Needed: an oil-tight housing for a 3:1 helical gear pair, which also carries the motor. The gear's axis is the origin, z = 0 is the cover's joint face, and the pinion's axis lies 50 mm below.

- Cover: 82 mm spigot 8 mm long with a 2 mm O-ring; six M6 screws on a 120 mm circle at 17°, 63°, 117°, 163°, 231° and 309°.
- Gear: 76.2 mm across, z = 13 to 26. Its shaft ends in a 12 x 28 x 8 bearing at z = 28.5.
- Pinion: 27.8 mm across, with its end bolt reaching down to z = 6.5. It passes through a 30 x 42 x 7 lip seal, which then runs on the 30 mm sleeve behind it.
- Motor: IEC 71 B5 flange on the pinion's axis, face at z = 44, 110 mm spigot 3.5 mm long, four M8 bolts on 130 mm at 45°, with their nuts on the motor's side.

Tooth force 210 N; the motor, up to 9 kg, hangs freely. Hosed down. 6,000 a year.

The two upper motor bolts are the difficulty. They lie 46 mm from the gear's axis, and the gear case needs a 45 mm radius, so there is no way to put a bolt in from behind. I give them T-slots open to the sides. The head runs in a 13.5 mm slot that stops it from turning, and 5 mm of flange lies under it.

Die-cast A380 suits the shape: a 90 mm gear case, a smaller pinion case and two flanges, joined by a web and a keel. Slides form both flange sides. Cored pockets lighten the motor flange and stop short of the T-slots.

The 82 mm bore has a shallow cone that leads the O-ring in. The motor recess is 4 mm deep for the 3.5 mm spigot, so the flange faces meet first. Bearing and seal bores are machined from the flanges. An M10 oil port opens at the side.

CAD program (FreeCAD, mm):

```python
"""Stage housing."""

import FreeCAD as App
import Part
from FreeCAD import Vector
from math import copysign, cos, radians, sin, tan

DRAFT, DEEP_DRAFT, POCKET_DRAFT, FACE_DRAFT = 1.5, 1, 3, 0.6
STOCK, EDGE, WALL, THIN_WALL = 0.6, 0.5, 4.5, 3.5
SLIP = 0.04
LEAD_IN = 20
CORD_LEAD = 2
JACKET_LEAD = 1
CORE = {3: 2.5, 4: 3.3, 5: 4.2, 6: 5, 8: 6.8, 10: 9, 20: 18.5}
CLEAR = {3: 3.4, 4: 4.5, 5: 5.5, 6: 6.6, 8: 9}
PILOT_BEARING_D, PILOT_BEARING_W = 28, 8
SLEEVE_SEAL_D, SLEEVE_SEAL_W = 42, 7
PLUG_M = 10
PLUG_LENGTH = 8
PLUG_BOSS_D = 18
STAGE_CENTRES = 50
END_PLAY = 0.1
STAGE_D = 135
STAGE_CIRCLE = 120
STAGE_ANGLES = (63, 17, -51)
STAGE_BORE = 82
STAGE_SPIGOT = 8
HOUSING_LENGTH, HOUSING_FLANGE_T, HOUSING_BACK = 44, 9, 33.5
GEAR_CASE_D, GEAR_CASE_END, PINION_CASE_D, PINION_CASE_END, CASE_ROUND = 90, 35, 49, 2, 5
WEB_Y, WEB_HALF, WEB_T, KEEL = -25, 62, 3.5, [(-68, 9), (-103, 17), (-113, 34), (-68, 34)]
SLOT_W, SLOT_HEAD_W, SLOT_SEAT, SLOT_END = 8.5, 13.5, 39, 43.5  # the T-slot keeps an M8 head from turning
GEAR_ROOM_END, PILOT_Z, PILOT_RELIEF_D, PINION_ROOM_D, PINION_ROOM_END = 31.5, 28.5, 22, 39, 5.5
STAGE_PLUG_X, STAGE_PLUG_Y, STAGE_PLUG_Z = 48, -12, 21
B5_D = 160
B5_CIRCLE = 130
B5_SPIGOT_D = 110
B5_RECESS = 4
B5_RECESS_D = B5_SPIGOT_D + SLIP  # 110 F7
B5_POCKET_R, B5_POCKET_W, SLOT_LEAD_X, HOUSING_WEB_Z = 67, 17, 50, 38.5
B5_POCKETS = [(-31, 54), (61, 58), (157, 54), (239, 62)]  # start and span; they stop short of the T-slots
RECESS_Z = HOUSING_LENGTH - B5_RECESS


def polar(d, angles):
    return [(d / 2 * cos(radians(a)), d / 2 * sin(radians(a))) for a in angles]


def circle_of(d, count, start=0):
    return polar(d, [start + 360 * k / count for k in range(count)])


STAGE_HOLES = polar(STAGE_CIRCLE, [*STAGE_ANGLES, *(180 - a for a in reversed(STAGE_ANGLES))])
B5_HOLES = circle_of(B5_CIRCLE, 4, 45)
MOTOR_HOLES = [(x, y - STAGE_CENTRES) for x, y in B5_HOLES]


def seat(d, mouth, floor):
    """Outline of a chamfered bore."""
    return [(d + 2 * EDGE, mouth), (d, mouth + copysign(EDGE, floor - mouth)), (d, floor)]


def lead_in(d, mouth, floor, length):
    """Outline of a bore that takes rubber, with a shallow cone at its mouth."""
    return [(d + 2 * lean(length, LEAD_IN), mouth), (d, mouth + copysign(length, floor - mouth)), (d, floor)]


def lean(depth, draft=FACE_DRAFT):
    """How far a drafted face falls away at this depth from the die's parting."""
    return abs(depth) * tan(radians(draft))


def polygon(points):
    return Part.Face(Part.makePolygon([*points, points[0]]))


def turned(outline):
    """All that lies between an outline of (diameter, z) points and the axis."""
    outline = [(0, outline[0][1]), *outline, (0, outline[-1][1])]
    return polygon([Vector(d / 2, 0, z) for d, z in outline]).revolve(Vector(0, 0, 0), Vector(0, 0, 1), 360)


def drafted(d, start, end, draft=DRAFT, radius=0):
    """A round boss or core, d across at z = start, narrowing to a rounded or square end."""
    small = d - 2 * lean(end - start, draft)
    cone = Part.makeCone(d / 2, small / 2, abs(end - start), Vector(0, 0, start), Vector(0, 0, copysign(1, end - start)))
    if radius:
        cone = cone.makeFillet(radius, [e for e in cone.Edges if abs(e.CenterOfMass.z - end) < 0.01])
    return cone


def pilot(d, start, end):
    """The cored lead of a hole that is drilled to d."""
    return drafted(d - STOCK, start, end)


def slot(x1, x2, y, w, z):
    """Outline of a slot along x, between the centres of its ends."""
    x1, x2 = sorted((x1, x2))
    r = w / 2
    a, b = Vector(x1, y - r, z), Vector(x2, y - r, z)
    c, d = Vector(x2, y + r, z), Vector(x1, y + r, z)
    return Part.Wire([
        Part.LineSegment(a, b).toShape(),
        Part.Arc(b, Vector(x2 + r, y, z), c).toShape(),
        Part.LineSegment(c, d).toShape(),
        Part.Arc(d, Vector(x1 - r, y, z), a).toShape(),
    ])


def arc_slot(r, w, start, span, z):
    """Outline of a slot along an arc about z."""
    def point(radius, angle, height=z):
        return Vector(radius * cos(radians(angle)), radius * sin(radians(angle)), height)

    inner, outer, middle, end = r - w / 2, r + w / 2, start + span / 2, start + span
    return Part.Wire([
        Part.Arc(point(outer, start), point(outer, middle), point(outer, end)).toShape(),
        Part.Arc(point(outer, end), point(r, end) + point(w / 2, end + 90, 0), point(inner, end)).toShape(),
        Part.Arc(point(inner, end), point(inner, middle), point(inner, start)).toShape(),
        Part.Arc(point(inner, start), point(r, start) + point(w / 2, start - 90, 0), point(outer, start)).toShape(),
    ])


def arc_pockets(r, w, arcs, mouth, floor):
    small = w - 2 * lean(floor - mouth, POCKET_DRAFT)
    return [
        Part.makeLoft([arc_slot(r, w, start, span, mouth), arc_slot(r, small, start, span, floor)], True, True)
        for start, span in arcs
    ]


def half_web(end):
    """The web from the middle to x = end, narrowing by the draft."""
    sections = []
    for x in (0, end):
        y = WEB_T / 2 + lean(WEB_HALF) - lean(x)
        z = HOUSING_BACK / 2 - lean(x)
        corners = [
            Vector(x, WEB_Y + i * y, HOUSING_LENGTH / 2 + j * z)
            for i, j in ((-1, -1), (1, -1), (1, 1), (-1, 1), (-1, -1))
        ]
        sections.append(Part.makePolygon(corners))
    return Part.makeLoft(sections, True, True)


def drilled(d, depth):
    return Part.makeCylinder(d / 2, depth, Vector(0, 0, -depth))


PINION_AXIS = Vector(0, -STAGE_CENTRES, 0)
STAGE_PLUG_PLACE = App.Placement(
    Vector(STAGE_PLUG_X, STAGE_PLUG_Y, STAGE_PLUG_Z), App.Rotation(Vector(0, 1, 0), 90)
).toMatrix()


def stage_housing_casting():
    face, floor = HOUSING_LENGTH + STOCK, RECESS_Z + STOCK

    # Flanges, with drafted backs
    casting = drafted(STAGE_D, -STOCK, HOUSING_FLANGE_T, radius=2)
    casting = casting.fuse(drafted(B5_D, face, HOUSING_BACK, radius=2).translated(PINION_AXIS))
    gap = polygon([
        Vector(x, -B5_D, z)
        for x, z in (
            (0, HOUSING_FLANGE_T),
            (B5_D, HOUSING_FLANGE_T - lean(B5_D)),
            (B5_D, HOUSING_BACK + lean(B5_D)),
            (0, HOUSING_BACK),
            (-B5_D, HOUSING_BACK + lean(B5_D)),
            (-B5_D, HOUSING_FLANGE_T - lean(B5_D)),
        )
    ]).extrude(Vector(0, 2 * B5_D, 0))
    casting = casting.cut(gap)

    # Cases, webs and plug boss
    keel = polygon([Vector(-WALL / 2, y, z) for y, z in KEEL]).extrude(Vector(WALL, 0, 0))
    corner = Vector(0, *KEEL[1])
    keel = keel.makeFillet(CASE_ROUND, [e for e in keel.Edges if (e.CenterOfMass - corner).Length < 0.01])
    for shape in (
        drafted(GEAR_CASE_D, 0, GEAR_CASE_END, DEEP_DRAFT, CASE_ROUND),
        drafted(PINION_CASE_D, GEAR_CASE_END, PINION_CASE_END, radius=CASE_ROUND / 2).translated(PINION_AXIS),
        half_web(WEB_HALF),
        half_web(-WEB_HALF),
        keel,
        drafted(PLUG_BOSS_D, -2 * PLUG_LENGTH, STOCK).transformed(STAGE_PLUG_PLACE),
    ):
        casting = casting.fuse(shape)
    casting = casting.removeSplitter()

    # Rooms and pockets
    for shape in (
        pilot(CORE[PLUG_M], STOCK, 2 - PLUG_LENGTH).transformed(STAGE_PLUG_PLACE),
        drafted(STAGE_BORE - 2 * STOCK, -STOCK, GEAR_ROOM_END, DEEP_DRAFT, 1.5),
        drafted(B5_SPIGOT_D - 2 * STOCK, face, HOUSING_WEB_Z).translated(PINION_AXIS),
        *(p.translated(PINION_AXIS) for p in arc_pockets(B5_POCKET_R, B5_POCKET_W, B5_POCKETS, face, HOUSING_WEB_Z)),
    ):
        casting = casting.cut(shape)

    # Bosses of the pilot bearing and the sleeve seal
    for shape in (
        drafted(PILOT_BEARING_D + 2 * WALL, GEAR_ROOM_END, PILOT_Z),
        drafted(SLEEVE_SEAL_D + 2 * THIN_WALL, HOUSING_WEB_Z, floor).translated(PINION_AXIS),
        drafted(PILOT_BEARING_D + THIN_WALL, HOUSING_WEB_Z, floor),
    ):
        casting = casting.fuse(shape)
    casting = casting.removeSplitter()

    # Cored bores, holes and slots
    cores = [
        drafted(PILOT_BEARING_D - 2 * STOCK, PILOT_Z, PILOT_Z + PILOT_BEARING_W - STOCK),
        drafted(PILOT_RELIEF_D, PILOT_Z, PILOT_Z + PILOT_BEARING_W + STOCK),
        drafted(SLEEVE_SEAL_D - 2 * STOCK, floor, floor - SLEEVE_SEAL_W).translated(PINION_AXIS),
        drafted(PINION_ROOM_D, floor, PINION_ROOM_END, radius=1.5).translated(PINION_AXIS),
    ]
    for x, y in MOTOR_HOLES[2:]:
        cores.append(pilot(CLEAR[8], face, HOUSING_BACK + 2).translated(Vector(x, y, 0)))
    slot_floor = HOUSING_BACK + THIN_WALL
    for x, y in MOTOR_HOLES[:2]:
        x1, x2 = copysign(SLOT_END, x), copysign(2 * SLOT_LEAD_X - SLOT_END, x)
        w = SLOT_W - STOCK
        small = w - 2 * lean(face - slot_floor, DRAFT)
        cores.append(Part.makeLoft([slot(x1, x2, y, w, face), slot(x1, x2, y, small, slot_floor)], True, True))
    for shape in cores:
        casting = casting.cut(shape)
    return casting


housing = stage_housing_casting()
housing = housing.common(Part.makeBox(2 * B5_D, 2 * B5_D, HOUSING_LENGTH, Vector(-B5_D, -B5_D, 0)))
cuts = [
    turned(lead_in(STAGE_BORE, 0, STAGE_SPIGOT + EDGE, CORD_LEAD)),
    Part.makeCylinder(PILOT_BEARING_D / 2, PILOT_BEARING_W + END_PLAY, Vector(0, 0, PILOT_Z)),
    turned(
        seat(B5_RECESS_D, HOUSING_LENGTH, RECESS_Z)
        + lead_in(SLEEVE_SEAL_D, RECESS_Z, RECESS_Z - SLEEVE_SEAL_W, JACKET_LEAD)
    ).translated(PINION_AXIS),
]
for x, y in STAGE_HOLES:
    cuts.append(drilled(CLEAR[6], HOUSING_FLANGE_T).translated(Vector(x, y, HOUSING_FLANGE_T)))
for x, y in MOTOR_HOLES[2:]:
    cuts.append(drilled(CLEAR[8], HOUSING_LENGTH).translated(Vector(x, y, HOUSING_LENGTH)))
# The gear case covers the upper bolts' heads, so these bolts slide in from the sides.
for w, start, end in ((SLOT_W, SLOT_SEAT, HOUSING_LENGTH), (SLOT_HEAD_W, HOUSING_BACK, SLOT_SEAT)):
    for x, y in MOTOR_HOLES[:2]:
        outline = slot(2 * x, copysign(SLOT_END, x), y, w, start)
        cuts.append(Part.Face(outline).extrude(Vector(0, 0, end - start)))
cuts.append(Part.makeCylinder(PLUG_BOSS_D / 2, STOCK).transformed(STAGE_PLUG_PLACE))
cuts.append(drilled(PLUG_M, 2 * PLUG_LENGTH).transformed(STAGE_PLUG_PLACE))
for shape in cuts:
    housing = housing.cut(shape)

result = housing.removeSplitter()
Part.show(result)
```
